Riders turn this screw to set how hard a pedal's jaw holds the shoe. Distances run forward from the face of the jaw's tail that the head bears on, in mm.
- Tail: 2 thick, 4.2 hole. Two rounded pips, 0.65 high and 0.8 in radius, stand behind it, 3.82 either side of the axis; the head should click over them six times a turn.
- Nut plate: M4 x 0.7 thread, 4 long, kept from turning. At the lightest setting it lies from 8.9 to 12.9.
- It must stop there, and again three turns on, 2.1 nearer the head, and never come off.
- Room ahead of the plate: a 5.8 hole.
- Tension up to 460 N, always pulling the head onto the tail.
- Turned with a 3 mm hexagon key, in mud and salt.
- 20,000 a year.

Both stops can be on the screw itself, so nothing else but the nut plate's thread has to be held to length. The thread runs out 6.8 mm from the head, exactly where the nut plate arrives after three turns. At the other end a hollow tip, 3.2 mm across, passes through the nut at assembly and is then flared to 5.2 mm. The flare meets the mouth of the nut's thread at 12.9 mm.

Stainless steel 304 stands the salt and is soft enough to flare. Cold heading makes head and socket, the thread is rolled, and polishing finishes it. The plain shank is 3.55 mm, the size of the blank that the thread is rolled on, with a 4 mm neck to centre the screw in the tail. At 460 N the thread sees 460 / 8.8 mm² = 52 MPa.

Under the 7.7 mm head, six flats at 6 mm across sit between the pips. The pull of the springs keeps them there, which should hold the setting.

CAD program (FreeCAD, mm):

```python
"""Tension screw.

z = 0 is the face of the jaw's tail that the head bears on, and forward is -z.
TAIL_X, NUT_LEG_X and NUT_X are counted forward from the jaw's pivot, 14.5 ahead of that face.
"""

import math

import FreeCAD as App
import Part
from FreeCAD import Vector

TAIL_X = -14.5
TAIL_T = 2
TENSION_D = 4
PLAIN_L = 5
PLAIN_D = 3.55
RUN_OUT = 1.8
HEAD_D, HEAD_H, HEAD_FLATS, HEAD_SKIRT = 7.7, 2.3, 6, 0.7
HEAD_KEY, HEAD_KEY_DEPTH = 3.05, 1.5  # socket for a 3 mm key
NUT_T = 3
STAKE_D, STAKE_BORE, STAKE_FLARE, STAKE_L = 3.2, 2.3, 1, 1  # the hollow tip is flared, and stops the nut at the lightest setting
WIRE = 2.2
NUT_LEG_X = -5.7
NUT_X = NUT_LEG_X + WIRE / 2
TENSION_L = NUT_X + NUT_T - STAKE_L - TAIL_X  # to the end of the thread


def tension_screw_head():
    """The neck centres it in the jaw's tail; the plain shank is the blank that the thread is rolled on."""
    r, rim = TENSION_D / 2, HEAD_D / 2
    return [(0, HEAD_H), (2.2, HEAD_H), (rim, 1.1), (rim, HEAD_SKIRT), (rim - 0.8, 0), (r, 0), (r, 0.4 - TAIL_T), (PLAIN_D / 2, -TAIL_T)]


def tension_screw_tip(staked):
    """A short tube beyond the thread, straight as headed or flared after fitting."""
    outer, bore, root = STAKE_D / 2, STAKE_BORE / 2, -TENSION_L - 0.3
    end = -TENSION_L - STAKE_L - (outer + STAKE_FLARE - TENSION_D / 2)  # the flare meets the mouth of the nut's thread
    rim = [(outer, end + STAKE_FLARE), (outer + STAKE_FLARE, end), (outer + STAKE_FLARE - 0.25, end - 0.25), (bore, end + STAKE_FLARE - 0.05)]
    return [(outer, root), *(rim if staked else [(outer, end - 0.4), (bore, end - 0.4)]), (bore, root), (0, root + 0.3)]


def hexagon_prism(across_flats, z, height):
    """Upright, with a corner on +x."""
    across_corners = across_flats / math.cos(math.pi / 6)
    corners = [
        Vector(across_corners / 2 * math.cos(i * math.pi / 3), across_corners / 2 * math.sin(i * math.pi / 3), z)
        for i in range(6)
    ]
    return Part.Face(Part.makePolygon(corners + corners[:1])).extrude(Vector(0, 0, height))


staked = True

r = TENSION_D / 2
profile = [*tension_screw_head(), (PLAIN_D / 2, -PLAIN_L), (r, -PLAIN_L - RUN_OUT), (r, -TENSION_L), *tension_screw_tip(staked)]
points = [Vector(x, 0, z) for x, z in profile]
screw = Part.Face(Part.makePolygon(points + points[:1])).revolve(Vector(0, 0, 0), Vector(0, 0, 1), 360)

# six flats in the cone under the head
flats = Part.makeCylinder(HEAD_D, HEAD_SKIRT).cut(hexagon_prism(HEAD_FLATS, 0, HEAD_SKIRT))
socket = hexagon_prism(HEAD_KEY, HEAD_H, -HEAD_KEY_DEPTH)

result = screw.cut(flats).cut(socket).removeSplitter()
Part.show(result)
```
